A stepper turns a dispenser's spindle through an endless toothed belt. This part holds the motor upright on the housing's floor. Heights are above that floor, depths behind the motor's flange.
- Motor: 56.4 square, 56 long, pilot 38.1, M4 threads in its flange on a 47.14 square. Its screws are reached from behind.
- Motor axis at 33.15, spindle axis at 103. The motor must rise 6 so that the belt slips on, and drop 1.5 to tighten it.
- The 15 mm belt has its middle at depth 13, can drift 0.8 either way between its pulleys' flanges, and leads upward, about 31 wide where it is 70 above the floor.
- Two M4 screws come up through the floor, 26 apart, at depth 4.
- The belt pulls up with 110 N; the motor weighs 7 N.
- The housing's sides are 82 apart inside.

Make 300 a year.

Belt fitting and tightening both need the motor to move vertically, so the plate has slots: four of 4.5 mm for the screws and one 38.5 mm wide for the pilot, all with 7.5 mm of travel. The wide slot guides the motor straight.

It is milled from 6061-T6 plate, 62 x 70 x 8 mm. The belt's near edge runs at depth 5.5, inside that thickness. A trough 35 mm wide is therefore cut into the rear of the upper half, down to 4.5 mm, which leaves 1 mm to the belt, but only 0.2 mm when it runs against the pulleys' front flanges. The pulleys must therefore not be set further forward on their shafts. A thinner plate would avoid the trough but leave too little metal round the M4 threads in its lower edge.

Those threads are 8 mm deep. Belt and motor both tip the plate forward about its front lower edge: (110 x 13 + 7 x 28) / 4 = 407 N, or about 200 N a screw, which M4 bears easily.

CAD program (build123d, mm):

```python
"""Rotary motor plate. The origin is the middle of its front face, which lies on the motor's flange, 35 above the housing's floor; y runs up and z rearward."""

from collections import namedtuple
from build123d import *

UP = (0, 0, 1)
DOWN = (0, 0, -1)
LEFT = (-1, 0, 0)
AFT = (0, 1, 0)
ON_BASE = (Align.CENTER, Align.CENTER, Align.MIN)
PITCH = {3: 0.5, 4: 0.7, 5: 0.8, 6: 1, 20: 1.5}  # ISO 261 coarse; M20 is a cable gland's, EN 60423
CLEARANCE = {3: 3.4, 4: 4.5, 5: 5.5, 6: 6.6}  # ISO 273 medium
COUNTERBORE = {3: 6.5, 4: 8, 5: 9.5}  # for ISO 4762 heads
LEAD_IN = 0.3
Drilling = namedtuple("Drilling", "at along d depth through screw thread sink ream reamed", defaults=(True, 0, 0, 0, 0, 0))


def place(origin, z=UP, x=None):
    return Plane(origin, x_dir=x, z_dir=z).location


def grid(xs, ys, zs):
    return [(x, y, z) for x in xs for y in ys for z in zs]


def both(half, middle=0):
    return (middle - half, middle + half)


def passing(screw, spots, depth, along=DOWN, sink=0):
    """Clearance holes for screws, counterbored by sink."""
    return [Drilling(Vector(s), Vector(along), CLEARANCE[screw], depth, True, screw, 0, sink) for s in spots]


def tapped(screw, spots, thread, along=DOWN, through=False):
    """Tapped holes; a blind one is drilled two pitches deeper than its thread."""
    depth = thread if through else thread + 2 * PITCH[screw]
    return [Drilling(Vector(s), Vector(along), screw - PITCH[screw], depth, through, screw, thread) for s in spots]


def mating(holes, source, target, thread, through=False, gap=0):
    """The tapped holes that the piece at target needs for the screws that pass the piece at source."""
    exits = [Plane(target.inverse() * source * place(h.at + h.along * (h.depth + gap), h.along)) for h in holes]
    return [tapped(h.screw, [p.origin], thread, p.z_dir, through)[0] for h, p in zip(holes, exits)]


MOTOR_SQUARE = 47.14
DECK_TOP = 132
TROUGH_Z = 4.5
Stage = namedtuple("Stage", "at travel pose carriage blocks rail motor idler start end")
Y = Stage(place((0, 316, DECK_TOP), UP, AFT), 300, 1, 100, both(25), 410, 211, -209, -244, 268)


def slide_at(s):
    return s.at * Pos(s.pose, 0, 0)


TABLE_T = 10
TABLE_Z = 43
TABLE_AT = slide_at(Y) * Pos(0, 0, TABLE_Z) * Rot(0, 0, -90)
U_H = 159
U_D = 110
U_FRONT_T = 10
U_REAR_T = 8
U_SHELF_T = 12
U_HEIGHT = 115
U_SHELF_L = U_D - U_FRONT_T - U_REAR_T
U_AT = TABLE_AT * Pos(0, 56, TABLE_T)  # the middle of the housing's lower front edge
U_FOOT_AT, U_TOP_AT = (U_AT * Pos(0, U_FRONT_T + U_SHELF_L / 2, z) for z in (0, U_H - U_SHELF_T))
U_CENTRES, MOUNT_W, MOUNT_H, MOUNT_T, MOUNT_Y, MOUNT_BORE, MOUNT_TROUGH = 69.85, 62, 70, 8, 77.5, 38.5, 35  # a belt of 77 teeth
MOUNT_LIFT, MOUNT_DROP = 6, 1.5  # the motor's travel in its slots; raised by 5, the belt slips over the small pulley's flange
MOUNT_AT = U_AT * place((0, MOUNT_Y, U_SHELF_T + MOUNT_H / 2), AFT, LEFT)
MOUNT_AXIS = U_HEIGHT - U_CENTRES - U_SHELF_T - MOUNT_H / 2
MOUNT_SCREWS = passing(4, grid(both(13), [MOUNT_Y + MOUNT_T / 2 - U_FRONT_T - U_SHELF_L / 2], [0]), U_SHELF_T, UP, 6.5)
MOUNT_HOLES = mating(MOUNT_SCREWS, U_FOOT_AT, MOUNT_AT, 8)


def drill(holes):
    """Cuts the holes into the part that is being built; threads stand at their major diameter."""
    cutters = []
    for h in holes:
        mouth = Plane(h.at, z_dir=h.along)
        cutters.append(Solid.make_cylinder(h.d / 2, h.depth, mouth))
        if h.thread:
            cutters[-1] = Solid.make_cylinder(h.screw / 2, h.thread, mouth)
        if h.ream:
            cutters[-1] = Solid.make_cylinder(h.ream / 2, h.reamed, mouth)
            cutters.append(Solid.make_cone(h.ream / 2 + LEAD_IN, h.ream / 2, LEAD_IN, mouth))
        if not h.through:
            sized = h.thread + h.reamed
            cutters.append(Solid.make_cylinder(h.d / 2, h.depth - sized, mouth.offset(sized)))
            cutters.append(Solid.make_cone(h.d / 2, 0, 0.3 * h.d, mouth.offset(h.depth)))
        if h.sink:
            cutters.append(Solid.make_cylinder(COUNTERBORE[h.screw] / 2, h.sink, mouth))
    add(cutters, mode=Mode.SUBTRACT)


def block(length, width, z0, z1, x=0, y=0, mode=Mode.ADD):
    with Locations((x, y, min(z0, z1))):
        Box(length, width, abs(z1 - z0), align=ON_BASE, mode=mode)


def prism(sketch, z0, z1, mode=Mode.ADD):
    extrude(Pos(0, 0, z0) * sketch, amount=z1 - z0, dir=UP, mode=mode)


def mount_outline():  # the slots let the motor down to tighten the belt
    with BuildSketch() as sketch:
        Rectangle(MOUNT_W, MOUNT_H)
        with Locations((0, MOUNT_AXIS + (MOUNT_LIFT - MOUNT_DROP) / 2)):
            SlotCenterToCenter(MOUNT_LIFT + MOUNT_DROP, MOUNT_BORE, rotation=90, mode=Mode.SUBTRACT)
            with GridLocations(MOTOR_SQUARE, MOTOR_SQUARE, 2, 2):
                SlotCenterToCenter(MOUNT_LIFT + MOUNT_DROP, CLEARANCE[4], rotation=90, mode=Mode.SUBTRACT)
    return sketch.sketch


with BuildPart() as mount:
    prism(mount_outline(), 0, MOUNT_T)
    block(MOUNT_TROUGH, MOUNT_H / 2, TROUGH_Z, MOUNT_T, y=MOUNT_H / 4, mode=Mode.SUBTRACT)
    drill(MOUNT_HOLES)

result = mount.part
```
